A radio aerial has to stand just behind the tail of a robot vehicle. Please draw its support; 30 a year.

Measure from the rear edge of the flat top deck. The deck is 4 mm sheet with M5 nuts pressed in from below, 18 and 50 in from the edge, on one line running fore and aft. The aerial's axis is on the same line, 30 beyond the edge, so that its nut can be reached from underneath. It has a foot of 28 diameter and an M10 stud 18 long, weighs 520 g and stands 520 high. A guard rail crosses behind the tail; its top is 21 below the deck's upper face.

Count on a branch catching the tip with 20 N, fore or aft. The vehicle lives outdoors.

The branch decides the thickness: 20 N × 520 mm = 10.4 N m. Pulled forward, a flat plate is weakest across the rear screw's hole. At 4 thick, 23.4 mm of width remain there with 62 mm³, so it sees 167 MPa. S355 has twice that.

Four millimetres also leave 14 of the 18 mm stud below for a lock nut, and the stud's end stays 7 above the guard rail.

The outline is drawn round the two jobs. It has a radius of 18 at the aerial, which supports the whole 28 mm foot, and 12 at the far screw, with straight sides between. So it widens toward the loaded end, and no corner is left to catch a sleeve. Holes are 5.5 for the two M5 screws and 11 for the stud.

It is one laser-cut piece without a bend, which a small workshop could also saw and drill as a spare. Bare S355 rusts outdoors, so its edges are broken by 0.3 and it is painted all over before it is fitted.

CAD program (CadQuery, mm):

```python
"""Mast bracket. x runs to the rear, and the deck's rear edge lies at x = 490; the underside, z = 0, lies on the deck. The holes' line is y = 0 here; the -45 in MAST_AT is its place across the vehicle, and is not used."""

import math
import cadquery as cq

WALL = 4
MAST_AT, MAST_SCREWS = (520, -45), (440, 472)
CLEAR = {3: 3.4, 4: 4.5, 5: 5.5, 6: 6.6, 8: 9, 10: 11}


def wrap(a, b):
    """The outline that a band spans round two circles (x, r) on the x axis, a to the left of b."""
    cos = (a[1] - b[1]) / (b[0] - a[0])
    sin = math.sqrt(1 - cos**2)
    (ax, ay), (bx, by) = [(x + r * cos, r * sin) for x, r in (a, b)]
    return (
        cq.Workplane("XY")
        .moveTo(ax, ay)
        .threePointArc((a[0] - a[1], 0), (ax, -ay))
        .lineTo(bx, -by)
        .threePointArc((b[0] + b[1], 0), (bx, by))
        .close()
    )


def make_mast_bracket():
    return (
        wrap((MAST_SCREWS[0], 12), (MAST_AT[0], 18))
        .extrude(WALL)
        .faces(">Z")
        .workplane(origin=(0, 0, 0))
        .pushPoints([(x, 0) for x in MAST_SCREWS])
        .hole(CLEAR[5])
        .pushPoints([(MAST_AT[0], 0)])
        .hole(CLEAR[10])
    )


result = make_mast_bracket()
```
